Users connect bottled nitrogen to the side of a titration accessory here, and change the connection often.

- Panel: 2 mm enamelled steel with a 10.2 mm hole; an M10 x 1 nut, 5 mm thick, is available inside.
- Outside: an M6 tube fitting with a flared end, needing a socket 7.5 mm deep with a flat floor. It should be easy to start by hand.
- Inside: a soft hose, 4 mm outside and 2.5 mm bore, pushed on and held without a clip.
- Gas at up to 1 bar; passage at least 1.5 mm.
- The part should sit centrally in its hole.

Make 200 a year.

Frequent reconnecting wears the M6 thread, so this is stainless steel and not plastic. It is turned from 12 mm hexagon bar: barb and panel thread first, then the socket from the other end.

The socket sinks through the panel into the M10 x 1 shank, so the 12 mm head stands out only 3 mm. Where the socket's 6.2 mm relief passes the panel thread's undercut, 1.15 mm of wall remains, plenty at 1 bar. A cone opening to 9 mm leads the fitting into its thread.

Behind the head a plain 10 mm land, 1 mm long, centres the part in the panel before the thread begins. The shank is 10 mm long, enough for 2 mm of panel and the 5 mm nut.

The head keeps the bar's hexagon, 12 mm across flats, so that a spanner can hold it. A round head gives no hold: the part turns with its nut as that is tightened, and undoing a tight fitting can work it loose in the panel.

The barb is 7 mm long. From a 2.4 mm tip it rises to a 3.4 mm ridge, which stretches the 2.5 mm hose and grips it. A 1.5 mm bore runs right through.

The part in build123d (millimetres):

```python
"""Gas inlet. For nitrogen or air at 1 bar at most."""

import math
from build123d import *

UP = (0, 0, 1)
FRONT = (1, 0, 0)
RIGHT = (0, 1, 0)
UNDER = (Align.CENTER, Align.CENTER, Align.MAX)


def at(x, y, z, way=UP):
    """A place on a face, whose own z points out of that face."""
    return Location(Plane((x, y, z), x_dir=RIGHT if way[0] else FRONT, z_dir=way))


def lifted(places, by):
    return [place * Pos(0, 0, by) for place in places]


FINE = 1  # pitch of the panel thread M10 x 1
LEAD_IN = 0.5
GAS_M, GAS_DEPTH, GAS_RELIEF, GAS_BORE = 6, 7.5, (6.2, 2), 1.5  # flat-bottom port for M6 tube fittings with a flared end
BARB_D, BARB_L, BARB_RIDGE, BARB_TIP, BARB_NOSE = 2.8, 7, 3.4, 2.4, 3  # for hose 4 x 2.5
GAS_INLET_FLATS = 12  # hexagon bar, 13.9 over its corners
GAS_INLET_D = 14  # clears the corners, so that turning only chamfers their ends
GAS_INLET_L = 3
GAS_INLET_M = 10
GAS_INLET_SHANK = 10
GAS_MOUTH = 9
PORT_PILOT = 1


def holes(places, d, depth):
    with Locations(*places):
        Cylinder(d / 2, depth, align=UNDER, mode=Mode.SUBTRACT)


def lead_in(places, d, size=LEAD_IN):
    with Locations(*places):
        Cone(d / 2, d / 2 + size, size, align=UNDER, mode=Mode.SUBTRACT)


def hexagon(flats, z, height, mode=Mode.ADD):
    with BuildSketch(Plane.XY.offset(z)) as outline:
        RegularPolygon(flats / 2, 6, major_radius=False)
    extrude(outline.sketch, height, mode=mode)


def gas_sockets(places):
    """The thread runs out into a relief, so that the fitting presses its flare onto the flat floor."""
    holes(places, GAS_M, GAS_DEPTH)
    holes(lifted(places, GAS_RELIEF[1] - GAS_DEPTH), *GAS_RELIEF)


def turned(profile, mode=Mode.ADD):
    """A round body about z from its half section, as (diameter, z)."""
    with BuildSketch(Plane.XZ) as section:
        Polygon(*[(d / 2, z) for d, z in profile], align=None)
    revolve(section.sketch, Axis.Z, mode=mode)


def stub_profile(m, pitch, shoulder, tip):
    """A thread from its tip back to a shoulder, with chamfer and relief."""
    way, root, relief = math.copysign(1, shoulder - tip), m - 1.5 * pitch, max(2 * pitch, 1.5)
    return [(root, tip), (m, tip + way * 0.75 * pitch), (m, shoulder - way * relief), (root, shoulder - way * relief), (root, shoulder)]


def barb_profile(root):
    """A hose barb that points down, from its tip back to its root."""
    tip = root - BARB_L
    return [(BARB_TIP, tip), (BARB_RIDGE, tip + BARB_NOSE), (BARB_D, tip + BARB_NOSE), (BARB_D, root)]


def fitting(d, length, m, shank, pilot):
    """The body of a gas fitting: M6 socket in its head, and a fine thread behind its pilot."""
    land = [(m, -pilot), (m, 0)] if pilot else []
    turned([(0, -shank), *stub_profile(m, FINE, -pilot, -shank), *land, (d, 0), (d, length - LEAD_IN), (d - 2 * LEAD_IN, length), (0, length)])
    gas_sockets([at(0, 0, length)])


def bulkhead(d, length, m, shank):
    """A fitting through the panel: a barb takes the hose inside."""
    tip = -shank - BARB_L
    fitting(d, length, m, shank, PORT_PILOT)
    turned([(0, tip), *barb_profile(-shank), (0, -shank)])
    holes([at(0, 0, length)], GAS_BORE, length - tip)


with BuildPart() as inlet:
    bulkhead(GAS_INLET_D, GAS_INLET_L, GAS_INLET_M, GAS_INLET_SHANK)
    lead_in([at(0, 0, GAS_INLET_L)], GAS_M, (GAS_MOUTH - GAS_M) / 2)
    # The bar's flats stay on the head, for a spanner
    hexagon(GAS_INLET_FLATS, -GAS_INLET_SHANK - BARB_L, GAS_INLET_L + GAS_INLET_SHANK + BARB_L, Mode.INTERSECT)

result = inlet.part
```
